A circuit breaker's trip coil pulls a 5.9 mm armature toward this fixed magnetic pole. Measured from the inner face of a 1.2 mm steel yoke with a 4.65 mm hole, to which the pole is fixed for good, the coil's turns run from 1.8 to 17.4 mm, inside them a tube of 6.1 mm bore surrounds pole and armature, and the armature rests 3.4 mm from the pole and strikes it at each trip. A plastic rod of 2.2 mm diameter slides through the pole, its 2.9 mm head coming to rest on the pole's outer end, and a return spring of 3.2 mm outside diameter round the rod needs 7.7 mm of length while the armature is at rest.

The pole must carry flux and survive blows, and it is round, so I cold head it from soft C10C steel and zinc plate it. The through bore is drilled afterwards.

The body is 6 mm in diameter, to slide into the tube, and 8 mm long. The 3.4 mm gap then lies from 8 to 11.4 mm, in the middle of the coil, where the field is strongest.

The spring needs 7.7 mm and the gap gives 3.4, so a cup 4.3 mm deep takes the rest. At 3.7 mm diameter it clears the spring and leaves a 1.15 mm wall as the pole face. The bore is 2.4 mm, which guides the rod and still gives its 2.9 mm head a seat.

A 4.6 mm spigot goes through the yoke. Its end is spread to a 5.4 mm rim, which holds without screw or weld.

The part in FreeCAD (millimetres):

```python
"""Core. The spigot's rim is spread over the yoke."""

import FreeCAD as App
import Part
from FreeCAD import Vector

YOKE_T = 1.2
CORE_D, CORE_L, CORE_BORE, CUP_D, CUP_L, SPIGOT_D, RIM_D, RIM_H = 6, 8, 2.4, 3.7, 4.3, 4.6, 5.4, 0.6


def rod(diameter, low, high):
    return Part.makeCylinder(diameter / 2, high - low, Vector(0, 0, low))


rim_d = RIM_D
rim_h = RIM_H

part = rod(CORE_D, 0, CORE_L).multiFuse([
    rod(SPIGOT_D, -YOKE_T, 0),
    rod(rim_d, -YOKE_T - rim_h, -YOKE_T),
]).removeSplitter()
part = part.cut(rod(CORE_BORE, -YOKE_T - rim_h - 1, CORE_L + 1))
part = part.cut(rod(CUP_D, CORE_L - CUP_L, CORE_L + 1))

result = part
Part.show(result)
```
